A round robot cabinet has a floor, a shelf and a ceiling, 280 mm apart, and each needs this part to guide curved doors and frame its plate (3,000 a year). Angles count from the front toward the robot's left, heights from the part's middle. The doors are 3 mm thick with an outer radius of 213.7 mm, 274 mm high, span 99 to 261 degrees and slide on by 132. The plates are 413.5 mm across, with screws of 3 mm (3.5 mm at the ceiling) at radius 202, at ±70 and ±150 degrees. The cabinet's wall has an inner radius of 218 and 3 mm screws at ±30, ±85 and ±107 degrees, 7.5 mm up or down. Passing through are 12 mm posts at radius 198, at ±42 and ±107 degrees, a 24 mm pipe at radius 192 in front, and a 22 x 32 mm lock at radius 188, 240 degrees, with a 6 mm bolt 7.5 mm down. The posts carry the goods. Moulds open in one line.

Floor, shelf and ceiling can share one mould if the section is the same above and below, so I make the ring symmetrical about a 3 mm web. It is moulded in ABS and parts at that web; both grooves then open straight up and down.

Each groove runs from radius 210.5 to 215, 11.5 mm deep. The webs stand 277 mm apart, which leaves 3 mm over a door for a sagging shelf. Small moulded stops end the travel at both ends. Inward, the web runs on to radius 188 as a ledge under the plate, with cut-outs for posts, pipe, screws and lock.

Radial holes would need sliding cores, so they are drilled in a jig: 2.3 mm pilots for the wall's screws, 7 mm for the bolt, and 2.5 mm opposite it, where a pin can push the bolt back. The gate sits on a flat 0.8 mm deep, so that its mark can't hold off the wall.

CAD program (CadQuery, mm):

```python
"""Track ring. Floor, shelf and ceiling each have one: a door track on both sides, and a ledge for the plate."""

import math
import cadquery as cq

BODY_R = 250
WALL = 3
LEAST_DRAFT = 0.6
BOSS_CLEAR_D = 3.8
GATE_ROOM = 0.8  # over the mark of a trimmed gate
CHIMNEY_AT = (0, -192)
CHIMNEY_D = 24
DRUM_R = 221
RING_R, RING_H, RING_LEDGE_R = DRUM_R - WALL, 26, 188
GROOVE, RING_INNER_R = (210.5, 215), 208  # the doors' track
LEDGE_ROUND = (GROOVE[0] - RING_INNER_R) / 2  # between a ring's ledge and its inner lips
EDGE_ANGLE = 107
COLUMN_D, COLUMN_R, COLUMN_ANGLES = 12, 198, (-EDGE_ANGLE, -42, 42, EDGE_ANGLE)  # they pass through the rings, and bear on the plates
DOOR_FROM = 99
DOOR_SWING = 132
LOCK = (22, 32, 18)
LOCK_R = 188
LOCK_ANGLE = 240
BOLT_D = 6
UNLOCK_D = 2.5  # without power, a pin through this hole pushes the bolt back
WALL_SCREW_ANGLES, WALL_SCREW_Z, WALL_PILOT_D = (-85, -30, 30, 85), 7.5, 2.3
CAP_SCREW_R, CAP_SCREW_ANGLES = 202, (-150, -70, 70, 150)


def sin(angle):
    return math.sin(math.radians(angle))


def cos(angle):
    return math.cos(math.radians(angle))


def tan(angle):
    return math.tan(math.radians(angle))


def polar(r, angle, z=0):
    return (r * sin(angle), -r * cos(angle), z)


def radial(r, angle, z):
    """A plane on the body's side: z points outward and y up."""
    return cq.Plane(origin=polar(r, angle, z), xDir=(cos(angle), sin(angle), 0), normal=polar(1, angle))


def turned(profile):
    """The solid that a list of (radius, z) sweeps about z."""
    return cq.Workplane("XZ").polyline(profile).close().revolve(360, (0, 0), (0, 1))


def sector(r0, r1, start, end, z0, z1):
    """A piece of a tube about the body's axis."""
    return (
        cq.Workplane("XZ")
        .polyline([(r0, z0), (r1, z0), (r1, z1), (r0, z1)])
        .close()
        .revolve(end - start, (0, 0), (0, 1))
        .rotate((0, 0, 0), (0, 0, 1), start - 90)
    )


def drilled(part, holes):
    """holes: (plane, diameter, depth); each plane lies on a hole's mouth and faces the drill."""
    for plane, d, depth in holes:
        part = part.cut(cq.Workplane(plane).workplane(offset=1).circle(d / 2).extrude(-(depth + 1)))
    return part


DOOR_TO = 360 - DOOR_FROM
RING_SCREW_ANGLES = (*WALL_SCREW_ANGLES, -EDGE_ANGLE, EDGE_ANGLE)
RING_HOLES = [(radial(RING_R, a, side * WALL_SCREW_Z), WALL_PILOT_D, RING_R + 1 - RING_INNER_R) for a in RING_SCREW_ANGLES for side in (-1, 1)]
BOLT_Z = WALL / 2 - LOCK[2] / 2
RING_HOLES += [(radial(-RING_INNER_R, LOCK_ANGLE - 180, BOLT_Z), BOLT_D + 1, GROOVE[0] + 1 - RING_INNER_R), (radial(RING_R, LOCK_ANGLE, BOLT_Z), UNLOCK_D, RING_R + 1.5 - GROOVE[1])]
COLUMNS = [polar(COLUMN_R, a) for a in COLUMN_ANGLES]
RING_SCREWS = [polar(CAP_SCREW_R, a) for a in CAP_SCREW_ANGLES]

top, web, flat = RING_H / 2, WALL / 2, GATE_ROOM - RING_R
d = (top - web) * tan(LEAST_DRAFT)
half = [(RING_R - d, top), (GROOVE[1] + d, top), (GROOVE[1], web), (GROOVE[0], web), (GROOVE[0] - d, top), (RING_INNER_R + d, top), (RING_INNER_R, web), (RING_LEDGE_R, web)]
ring = (
    turned([(RING_R, 0), *half, *[(r, -z) for r, z in half[::-1]]])
    .edges("%CIRCLE")
    .filter(lambda e: abs(e.radius() - RING_INNER_R) < 0.01)
    .fillet(LEDGE_ROUND)
)

# a flat keeps the gate's mark off the cabinet's wall
ring = ring.cut(
    cq.Workplane("YZ")
    .polyline([(-BODY_R, -top), (flat + d, -top), (flat, 0), (flat + d, top), (-BODY_R, top)])
    .close()
    .extrude(RING_R, both=True)
)

for start in (DOOR_FROM - 0.8, DOOR_TO + DOOR_SWING - 360):  # the doors' stops
    ring = ring.union(sector(GROOVE[0] - 1, GROOVE[1] + 1, start, start + 0.8, -web - WALL, web + WALL))

# posts, screws, chimney and lock pass the ledge
for places, diameter in ((COLUMNS, COLUMN_D + 2), (RING_SCREWS, BOSS_CLEAR_D), ([CHIMNEY_AT], CHIMNEY_D + 4)):
    ring = ring.cut(cq.Workplane("XY").pushPoints(places).circle(diameter / 2).extrude(web, both=True))
ring = ring.cut(
    cq.Workplane("XY")
    .box(LOCK[0] + 3, LOCK[1] + 3, 2 * web)
    .edges("|Z")
    .fillet(3)
    .rotate((0, 0, 0), (0, 0, 1), LOCK_ANGLE)
    .translate(polar(LOCK_R, LOCK_ANGLE))
)

result = drilled(ring, RING_HOLES)
```
